50,000 shafts a year are needed for the shaking rotor of a toy motor. Three parts are pushed on and must neither slip nor creep along. From the shaft's lower end they are a plastic journal with a 1.5 mm bore, from 0 to 2.3 mm; a sintered steel weight with a 1.85 mm bore, from 2.3 to 7.8 mm; and a plastic pinion whose hub starts at 8.6 mm, with a blind 1.5 mm bore 3.15 mm deep. Journal and weight go on from the lower end, the pinion from the upper. The pinion brings in up to 1.4 N mm, and the weight pulls sideways with 0.76 N at 39 Hz.

The loads are small; holding three hubs at fixed places is the task. A collar, 2.8 mm across and 0.8 mm thick, fills the gap between weight and pinion and stops both. Upsetting it from wire wastes no metal and suits this volume, so the shaft is cold-headed in C10C.

Each hub gets its own rolled knurl. Under the plastic parts the shank is 1.5 mm, the bores' own size, and only the crests, at 1.6 mm, cut in; the hubs are hardly stretched and so don't split. Under the weight the crests are 1.9 mm, 0.05 over its bore. The weight passes clear over the journal's knurl on its way up. The upper stub is 3 mm long and ends 0.15 mm short of the bottom of the pinion's bore.

CAD program (build123d, mm):

```python
"""Rotor shaft. It stands along z, with its lower end at z = -8.15."""

from build123d import *

BOSS_Z = 7.6
END_PLAY = 0.15
WEIGHT_T = 5.5
JOURNAL_W = 1.6
JOURNAL_HUB_H = 0.7
WIRE_D = 1.8
KNURL_RISE = 0.1
MOULDED_BORE = 1.5
SHOULDER_D, SHOULDER_H, STUB_L, SHAFT_CHAMFER = 2.8, 0.8, 3, 0.15  # the stub above the collar carries the pinion
FACE_Z = BOSS_Z - END_PLAY
JOURNAL_FOOT, JOURNAL_TOP = -FACE_Z - JOURNAL_HUB_H, JOURNAL_W - FACE_Z
WEIGHT_TOP = JOURNAL_TOP + WEIGHT_T
PINION_FOOT = WEIGHT_TOP + SHOULDER_H
STUB_TOP = PINION_FOOT + STUB_L


def rotor_knurls(rise=KNURL_RISE):
    """Radius, start and end of the knurls for journal, weight and pinion; the weight's bore passes clear over the journal's.
    Without rise they are the shanks before knurling."""
    thin, thick, ramp = (MOULDED_BORE + rise) / 2, (WIRE_D + rise) / 2, 2 * SHAFT_CHAMFER
    return (thin, JOURNAL_FOOT + ramp, JOURNAL_TOP), (thick, JOURNAL_TOP + ramp, WEIGHT_TOP), (thin, PINION_FOOT, STUB_TOP - ramp)


def rotor_shaft_profile(rise=KNURL_RISE):
    """Radius and height along the shaft."""
    journal, weight, pinion = ([(r, start), (r, end)] for r, start, end in rotor_knurls(rise))
    end_r, collar_r = MOULDED_BORE / 2 - SHAFT_CHAMFER, SHOULDER_D / 2
    return [(0, JOURNAL_FOOT), (end_r, JOURNAL_FOOT), *journal, *weight, (collar_r, WEIGHT_TOP), (collar_r, PINION_FOOT), *pinion, (end_r, STUB_TOP), (0, STUB_TOP)]


rise = KNURL_RISE

with BuildPart() as shaft:
    with BuildSketch(Plane.XZ):
        Polygon(*rotor_shaft_profile(rise), align=None)
    revolve(axis=Axis.Z)

result = shaft.part
```
